A spoked centre joins a metal tyre to a steel axle on a model coach. The rails may carry 24 V, so it must insulate one from the other. Sizes in mm from the plane of the tyre's back.

- Tyre: brass, 6.4 wide, bored 38.0. From the back, a recess of 40.4 goes 1.3 deep.
- Axle: a seat of 3.21 before knurling, 7.9 long, starting at a 5 mm shoulder in the datum plane. The axle's bearing begins 8.6 out.
- The tyre must run true and stay on without glue.
- Wheel load up to 3.1 N; damp and sun.
- Ten spokes, as on old coaches, black; 20,000 a year.

PA6 insulates, and it is tough enough to be pressed both into a tyre and onto a knurl. A two-plate mould makes it in black. It is gated all round the hub, so no weld line weakens the part that the knurl stretches.

The rim is 38.1 mm across, 0.1 over the tyre's bore, a squeeze of 0.26 %. Only 3 mm of its width is tight; the front tapers to start the press. It goes in from the back until a 40 mm lip meets the floor of the recess, which sets its depth and keeps it square.

The hub is 9.5 across and 7.4 long, 0.5 shorter than the seat and 1.2 clear of the bearing. Its back bears on the axle's shoulder, level with the tyre's back. The spokes are ovals, 2.6 x 4 mm, so they release from both mould halves.

The part in OpenSCAD (millimetres):

```openscad
// Wheel centre. Origin on the back of the hub.

$fn = 96;

DRAFT = 1;
SLOPE = tan(DRAFT);
TYRE_W = 6.4;
EDGE = 0.3;
RIM_D = 38;
RIM_BORE = 34.5;
RIM_Z = TYRE_W / 2;
// the centre is pressed into the tyre from the back, up to its lip
RIM_TIGHT = 0.1;
RIM_SEAT = 3;
LIP_D = 40;
LIP_Z = 1.3;
SPOKES = 10;
SPOKE_W = 2.6;
SPOKE_T = 4;
HUB_D = 9.5;
HUB_W = 7.4;
SEAT_D = 3.2;
SEAT_CHAMFER = 0.2;

rim = (RIM_D + RIM_TIGHT) / 2;
bore = RIM_BORE / 2;
front = TYRE_W - EDGE;

module centre() {
    rotate_extrude($fn = 192)
        polygon([
            [bore, EDGE],
            [LIP_D / 2, EDGE],
            [LIP_D / 2, LIP_Z],
            [rim, LIP_Z],
            [rim, LIP_Z + RIM_SEAT],
            [rim - 0.15, front],
            [bore, front]
        ]);
}

module hub() {
    rotate_extrude()
        polygon([
            [SEAT_D / 2 + SEAT_CHAMFER, 0],
            [HUB_D / 2 - RIM_Z * SLOPE, 0],
            [HUB_D / 2, RIM_Z],
            [HUB_D / 2 - (HUB_W - RIM_Z) * SLOPE, HUB_W],
            [SEAT_D / 2, HUB_W],
            [SEAT_D / 2, SEAT_CHAMFER]
        ]);
}

module spoke() {
    translate([HUB_D / 2 - 1, 0, RIM_Z])
        rotate([90, 0, 90])
            linear_extrude((RIM_BORE - HUB_D) / 2 + 1.5)
                scale([SPOKE_W / 2, SPOKE_T / 2])
                    circle(r = 1);
}

union() {
    centre();
    hub();
    for (i = [0 : SPOKES - 1])
        rotate(i * 360 / SPOKES)
            spoke();
}
```
